This piece is the left thigh and foot of a seated toy robot: it fixes to a seat bracket and carries a lower leg link at the knee. With the knee axis as datum and the piece's flat inner face as zero across the toy, the bracket's recessed face is 23.6 mm aft, with a 4.5 mm hole running fore and aft, 9.0 mm up and 7.3 mm inboard; the hole lies in a recess whose top edge is 12.5 mm up and whose inner edge is 11.0 mm inboard. The leg link lies flat on the outer face, 5.5 mm out, on a pin with a 4.55 mm sprung shank and a barb of 5.1 mm. Loads are only the leg's few grams and a child's fingers, spare 4.5 mm holes and pegs for other models are welcome, and 100,000 a year are needed.

The knee pin runs across the toy and the seat's pin runs fore and aft, so the link needs two faces at right angles. The thigh is a flat plate, 5.5 mm thick like the kit's other links. A tab 3 mm thick turns inward from it to meet the bracket. One pin would let the tab turn, so I bring it within 0.3 mm of the recess's top and inner edges, and they hold the angle.

At the knee, a boss 1.5 mm high lengthens the pin's hole to 7 mm for a steadier joint, and a 5.4 mm counterbore takes the barb.

Six more 4.5 mm holes, and two hexagon pegs under the foot, serve other models. A pocket leaves a 1.4 mm skin in the thick part of the thigh, so that it does not sink. The ABS moulding parts at mid-thickness, and one slide forms the tab's hole.

CAD program (CadQuery, mm):

```python
"""Left hip link. The origin is on the knee axis at the flat inner face; x points aft, y up and z outboard."""

import math
import cadquery as cq

DRAFT = 1.0
WALL_DRAFT = 0.5
NIP = 0.05
HOLE = 4.5
LINK_T = 5.5
SKIN = 1.4
MID_T = LINK_T / 2
HEX_D = HOLE + NIP
BARB_L = 1.2
BARB_ROOM = 5.4
BODY_Y = 20.5
COVER_T = 2.5
COVER_BOSS_H = 2.0
COVER_Y = BODY_Y + COVER_T
COVER_HOLE_X = 16.0
BRACKET_ROWS = (0.5, 6.0)
RECESS_FLOOR = 3.4
BRACKET_Y = COVER_Y + COVER_BOSS_H
HIP_X = 23.3
KNEE = (-52.0, -3.0)
HIP_TAB_T = 3.0
HIP_HOLES = [(25.8, 8.3), (21.7, 3.4), (16.0, 2.5), (-6.4, -11.2), (-7.0, -17.8), (-11.7, -6.7)]  # from the knee
THIGH = [(-0.6, 3.8), (18.3, 6.7), (20.2, 12.7), (25, 12.7), (30.5, 8.8), (24.3, 0), (0.6, -3.8)]
FOOT = [(-2.5, 2.5), (-6.3, -4.5), (-13, -1), (-15.7, -5.6), (-8.6, -24.3), (-3.4, -23.8), (-1.4, -19), (-3.2, -9.5), (1.5, -3)]
KNEE_R, KNEE_BOSS_H, SOLE_PEGS, STRUT = 4.3, 1.5, (2.0, 15.5), [(2.5, -2.5), (-2.4, -18.5)]
HIP_CORES = [(18.5, 5.3), (19.2, 0.7)]


def polar(r, angle, at=(0, 0)):
    return (at[0] + r * math.cos(math.radians(angle)), at[1] + r * math.sin(math.radians(angle)))


def bearing(a, b):
    return math.degrees(math.atan2(b[1] - a[1], b[0] - a[0]))


def outline(points, radius):
    return cq.Sketch().polygon([*points, points[0]]).vertices().fillet(radius)


def rect(x0, y0, x1, y1, radius):
    return outline([(x0, y0), (x1, y0), (x1, y1), (x0, y1)], radius)


def outer_half(sketch):
    """The outboard half of a link plate, drafted from the middle and rounded at its face."""
    return (
        cq.Workplane("XY", origin=(0, 0, MID_T))
        .placeSketch(sketch)
        .extrude(MID_T, taper=DRAFT)
        .faces(">Z")
        .edges()
        .fillet(0.4)
    )


def hip_tab():
    """Its faces in x, and its hole's y and z, in a left hip link."""
    back = -BRACKET_Y - RECESS_FLOOR - KNEE[0]
    return (back - HIP_TAB_T, back), (BRACKET_ROWS[1] - KNEE[1], COVER_HOLE_X - HIP_X)


(front, back), (height, depth) = hip_tab()
sole = bearing(FOOT[3], FOOT[4])
along = bearing((0, 0), HIP_HOLES[2])

# Link plate, parted at its middle
half = (
    outer_half(outline(THIGH, 1))
    .union(outer_half(outline(FOOT, 1)))
    .union(outer_half(cq.Sketch().circle(KNEE_R)))
)
hip = half.union(half.mirror("XY", (0, 0, MID_T)))

# Knee boss
knee_boss = (
    cq.Workplane("XY")
    .circle(KNEE_R - 0.45)
    .extrude(-KNEE_BOSS_H, taper=DRAFT)
    .faces("<Z")
    .edges()
    .fillet(0.4)
)

# Strut between thigh and foot
strut = (
    cq.Workplane("XY", origin=(0, 0, MID_T - 1))
    .center((STRUT[0][0] + STRUT[1][0]) / 2, (STRUT[0][1] + STRUT[1][1]) / 2)
    .slot2D(math.dist(*STRUT) + 1.8, 1.8, bearing(*STRUT))
    .extrude(2)
)

# Hexagonal pegs on the sole
pegs = (
    cq.Workplane(cq.Plane((*FOOT[3], MID_T), (*polar(1, sole), 0), (*polar(1, sole - 90), 0)))
    .workplane(offset=-0.5)
    .pushPoints([(along_sole + 1, 0) for along_sole in SOLE_PEGS])
    .polygon(6, HEX_D)
    .extrude(4.5)
)

# Hip tab and its cross hole
tab = (
    cq.Workplane("XY", origin=(0, 0, 1))
    .placeSketch(rect(front, height - 3.2, back, height + 3.3, 0.4))
    .extrude(depth - 3.5 - 1, taper=WALL_DRAFT)
)
tab_hole = (
    cq.Workplane("YZ", origin=(front - 1, 0, 0))
    .center(height, depth)
    .circle(HOLE / 2)
    .extrude(HIP_TAB_T + 2)
)
hip = hip.union(knee_boss).union(strut).union(pegs).union(tab).cut(tab_hole)

# Pocket in the thigh
thigh_pocket = (
    cq.Workplane(cq.Plane((0, 0, LINK_T), (*polar(1, along), 0), (0, 0, 1)))
    .placeSketch(rect(4.4, -2.4, 12.8, 2.4, 0.5))
    .extrude(SKIN - LINK_T, taper=DRAFT)
)
hip = hip.cut(thigh_pocket)

# Holes with lead-ins at the outer face
hip = (
    hip.copyWorkplane(cq.Workplane("XY", origin=(0, 0, LINK_T)))
    .pushPoints([(0, 0), *HIP_HOLES])
    .cskHole(HOLE, HOLE + 2 * 0.2, 90, depth=LINK_T)
)

# Knee hole through the boss, with room for the barbs
boss_face = cq.Workplane("XY", origin=(0, 0, -KNEE_BOSS_H))
hip = hip.cut(boss_face.circle(HOLE / 2).extrude(KNEE_BOSS_H))
hip = hip.cut(boss_face.circle(BARB_ROOM / 2).extrude(BARB_L))

# Cores
cores = (
    cq.Workplane("XY", origin=(0, 0, MID_T + 0.5))
    .pushPoints(HIP_CORES)
    .circle(0.5)
    .extrude(MID_T - 0.5)
)
result = hip.cut(cores)
```
